- It closes the lower end of a solenoid that works a crane's claw, holds the bush that guides the plunger, and passes the magnetic flux from the tube to the plunger.
- Datum: the cap's outer face, z 0, counted into the tube, mm.
- Tube: mild steel, 38 outside, 34 bore, its end at z 3. It has three 3.4 mm screw holes, 120° apart, at z 7.5.
- Plunger: steel, 15.88 across, on the axis, stroke 30.
- Bush: bronze, 18 outside and slightly oversize for pressing in. Its body is 11 long, under a flange 24 across that must rest on the cap's inner face at z 12.
- The coil stands on that flange. The plunger and prongs, 3 N, drop onto the bush each time the claw opens.
- In public view, and knocked by toys. 300 a year.

Flux decides material and length. The cap is soft, free-cutting steel, and its 18 mm bore runs the full 12 mm: π x 18 x 12 = 679 mm² faces the plunger, against the plunger's own section of 198 mm². This wide passage makes up for the 1 mm of bronze between them.

It is turned from bar, with the bore reamed for the press fit.

- The 3 mm rim is 40 mm across. It covers the tube's end and stands 1 mm proud, with a 0.8 mm chamfer against knocks.
- The 9 mm spigot is 33.8 mm across, so it slides into the 34 mm tube and centres the bush.
- Three M3 holes at z 7.5, in the middle of the spigot, take screws through the tube. They are 5.4 mm deep and stop 2.5 mm short of the bore, so they do not break into the bush's seat.
- Chrome plating protects the visible rim.

The part in FreeCAD (millimetres):

```python
"""Bottom cap. Its outer face is on z = 0 and its spigot points to -z: the brief's z 12 is -12 here."""

import math
import FreeCAD as App
import Part
from FreeCAD import Vector

TUBE_BORE = 34
CAP_D = 40
CAP_T = 3
CAP_SPIGOT = 9
CAP_SCREWS = (60, 180, 300)
PLUNGER_BUSH = (18, 12, 24, 1)


def polar(r, degrees, z=0):
    return Vector(r * math.cos(math.radians(degrees)), r * math.sin(math.radians(degrees)), z)


def turned(*points):
    """A body of revolution about z through (radius, z); a third number chamfers that corner."""
    corners, out = [Vector(p[0], 0, p[1]) for p in points], []
    for k, p in enumerate(points):
        near = (corners[k - 1], corners[(k + 1) % len(points)])
        out += [corners[k] + (n - corners[k]).normalize() * p[2] for n in near] if len(p) > 2 else [corners[k]]
    profile = Part.Face(Part.makePolygon(out + [out[0]]))
    return profile.revolve(Vector(0, 0, 0), Vector(0, 0, 1), 360)


CAP_SCREW_Z, CAP_THREAD = CAP_T + CAP_SPIGOT / 2, 5.5
COIL_TOP = -CAP_T - CAP_SPIGOT


def cap_holes():
    return [
        Part.makeCylinder(3 / 2, 2 * CAP_THREAD, polar(TUBE_BORE / 2 - CAP_THREAD, a, -CAP_SCREW_Z), polar(1, a))
        for a in CAP_SCREWS
    ]


r, bore = TUBE_BORE / 2 - 0.1, PLUNGER_BUSH[0] / 2
cap = turned((bore, 0, 0.4), (CAP_D / 2, 0, 0.8), (CAP_D / 2, -CAP_T), (r, -CAP_T), (r, COIL_TOP, 0.5), (bore, COIL_TOP, 0.4))
cap = cap.cut(cap_holes())

result = cap
Part.show(result)
```
